A toy quadcopter of about 30 g hovers on four small rotors. This one turns anticlockwise seen from above and blows down; 400,000 are needed a year.

Heights are from the top of the motor can, on the shaft's axis:

- Shaft: 0.8 mm diameter, plain, its tip at 4.5 mm.
- A fixed cap round the shaft reaches 0.9 mm. A repairer must be able to get a tool under the propeller.
- The nearest wall is 20.3 mm from the axis and can be knocked inward in a bump. The next shaft is 45 mm away.
- The guard overhead is at least 12 mm up.
- Lift: 0.074 N in hover at about 30,000 rpm.
- Available torque: 0.52 mN·m at 35,800 rpm.
- It must stay on the shaft by itself in flight, and be kind to a finger that meets it.

At 35.2 mm across, the propeller uses most of the room and still leaves 2.7 mm to the wall for bumps. Two blades balance each other about the hub. Their angle falls from 31° near the hub to 13° at the tip, because the blade moves faster further out. The chord is widest, 6.6 mm, at 11 mm radius. The lift is an estimate to be tested.

Polypropylene is light and yields when it strikes something. The blades never overlap in plan, so a two-plate mould with a twisted parting face releases them.

The plain shaft offers only friction. The bore is 0.75 ±0.03 mm, so even the widest is 0.02 mm tight. It is blind and 2.8 mm deep: the hub stops on the shaft's tip with its foot at 1.7 mm, which leaves 0.8 mm above the cap for a fork. A small cone at the mouth guides the shaft in.

The part in CadQuery (millimetres):

```python
"""Propeller CCW. Its z = 0 is the hub's foot, 1.7 mm above the top of the motor can; MOTOR_SEAT, MOTOR_TOP and HUB_Z are heights above the drone's feet."""

import math
import cadquery as cq

MOTOR_L = 15
SHAFT_L = 4.5
MOTOR_SEAT = 6.5
MOTOR_TOP = MOTOR_SEAT + MOTOR_L
HUB_D, HUB_H, HUB_Z = 3.2, 5, 23.2  # a prying fork fits between hub and cap
HUB_BORE, HUB_BORE_DEPTH = 0.75, MOTOR_TOP + SHAFT_L - HUB_Z  # the hub stops on the shaft's tip
BLADE_Z = 2.8  # above the hub's foot
BLADE = ((1, 2.4, 32), (3.5, 3.4, 31), (7, 5.6, 27), (11, 6.6, 21), (14.3, 5.8, 16), (16.6, 3.8, 14), (17.6, 1.5, 13))  # radius, chord, angle
BLADE_T, CAMBER = 0.9, 0.02
AEROFOIL = ((-1, 0.5), (-0.5, 0.9), (0.2, 1), (0.75, 0.9), (1, 0.45))  # place on the chord from tail to nose, share of the thickness


def polar(radius, bearing, side=0.0):
    """The point at a radius along a bearing, moved so far to its left."""
    c, s = math.cos(math.radians(bearing)), math.sin(math.radians(bearing))
    return radius * c - side * s, radius * s + side * c


def blade_section(radius, chord, angle):
    """A cambered section; the leading edge, at +y, is the higher one."""
    y, z = polar(chord / 2, angle)
    camber_line = [(place * y, BLADE_Z + place * z + CAMBER * chord * (1 - place**2), share * BLADE_T / 2) for place, share in AEROFOIL]
    upper = [(across, height + half) for across, height, half in camber_line]
    lower = [(across, height - half) for across, height, half in reversed(camber_line)]
    return (
        cq.Workplane("YZ")
        .workplane(offset=radius)
        .spline(upper)
        .lineTo(*lower[0])
        .spline(lower[1:], includeCurrent=True)
        .close()
        .val()
    )


def make_propeller_ccw():
    blade = cq.Workplane(obj=cq.Solid.makeLoft([blade_section(*station) for station in BLADE]))
    bore = (
        cq.Workplane("XZ")
        .polyline([
            (0, 0),
            (HUB_BORE / 2 + 0.2, 0),
            (HUB_BORE / 2, 0.3),
            (HUB_BORE / 2, HUB_BORE_DEPTH),
            (0, HUB_BORE_DEPTH),
        ])
        .close()
        .revolve(360, (0, 0), (0, 1))
    )
    return (
        cq.Workplane("XY")
        .circle(HUB_D / 2)
        .extrude(HUB_H)
        .faces(">Z")
        .edges()
        .fillet(0.6)
        .union(blade)
        .union(blade.rotate((0, 0, 0), (0, 0, 1), 180))
        .cut(bore)
    )


result = make_propeller_ccw()
```
